Water jets and oil must stay out under the rim of a plastic cover on a motor's side. Positions are from the rim's centre, with the cable leaving toward minus. The rim is 32 mm long and 39 mm wide, with 2 mm walls, and stands 1.3 mm above a flat aluminium seat on two round stops, 5.2 mm thick, at -3.5 mm and 16 mm either side; bosses 9.8 mm wide surround them. The last 1 mm at the plus end lies over a neighbouring casting, 0.07 mm lower. The cable's rubber grommet, 10.4 mm wide, interrupts the minus end, and its inner lip takes up 12.4 mm of width from -13.8 to -11.8 mm. A wire bush on the seat reaches to 12.9 mm. The joint gets as warm as 100 °C, and 30,000 motors are built yearly.

A flat joint with a fixed gap suits a ring cut from sheet. Nitrile resists oil at this temperature, and a steel-rule die is cheap.

The sheet is 1.6 mm thick. Squeezed to 1.3 mm it gives up 19%, and over the lower casting still 14%. The stops carry the rest of the screws' force, so the rubber cannot be crushed.

The rim is 3 mm wide, 1 mm more than the cover's wall, and at the plus end it stops just short of the wire bush. It widens under the two bosses, with a 5.4 mm wide slot round each stop, open to the outer edge. A closed hole would leave a strip of only 0.8 mm to that edge, half the sheet's thickness, which a steel-rule die would distort or tear. The 2.2 mm of rubber round the rest of the stop seals.

At the cable the ring is open. The gap is 10.05 mm for a 10.4 mm grommet, so both ends press on its flanks by about 0.17 mm and leave no channel beside it. Behind that, a wider notch makes room for the grommet's inner lip.

CAD program (build123d, mm):

```python
"""Cover gasket. At its free thickness; its ends press on the grommet."""

from build123d import *

COVER_Z = 78
COVER_L = 32
COVER_W = 39
COVER_R = 1
COVER_WALL = 2
COVER_SCREW_Z, COVER_SCREW_Y, COVER_BOSS_W = 74.5, 16, 9.8
COVER_STOP_D = 5.2
COVER_GASKET_T, COVER_GASKET_RIM = 1.6, 3
GROMMET_W = 10.4
GROMMET_LIP = 1
GROMMET_BACK = 2
GROMMET_PLAY = 0.2
SQUEEZE = 0.35


def notches(places, width):
    """Slots with a round end at each place, open along its x."""
    with BuildSketch() as slots:
        with Locations(*places):
            SlotCenterPoint((width, 0), (0, 0), width)
    return slots.sketch


COVER_SCREWS = [Pos(COVER_SCREW_Z - COVER_Z, way * COVER_SCREW_Y) * Rot(0, 0, way * 90) for way in (1, -1)]


def cover_gasket_outline():
    with BuildSketch() as outline:
        RectangleRounded(COVER_L, COVER_W, COVER_R)
        RectangleRounded(COVER_L - 2 * COVER_GASKET_RIM, COVER_W - 2 * COVER_GASKET_RIM, COVER_R, mode=Mode.SUBTRACT)
        add(notches(COVER_SCREWS, COVER_BOSS_W) & Rectangle(COVER_L, COVER_W, mode=Mode.PRIVATE))
        with Locations((-COVER_L / 2, 0)):
            Rectangle(3 * COVER_GASKET_RIM, GROMMET_W - SQUEEZE, mode=Mode.SUBTRACT)
        with Locations((COVER_WALL + GROMMET_PLAY - COVER_L / 2, 0)):  # room for the grommet's inner lip
            Rectangle(GROMMET_BACK, GROMMET_W + 2 * GROMMET_LIP, align=(Align.MIN, Align.CENTER), mode=Mode.SUBTRACT)
    return outline.sketch


with BuildPart() as gasket:
    extrude(cover_gasket_outline(), COVER_GASKET_T)
    # room for the stops, open to the outer edge, as a closed hole would leave too thin a strip there
    extrude(notches(COVER_SCREWS, COVER_STOP_D + 0.2), COVER_GASKET_T, mode=Mode.SUBTRACT)

result = gasket.part
```
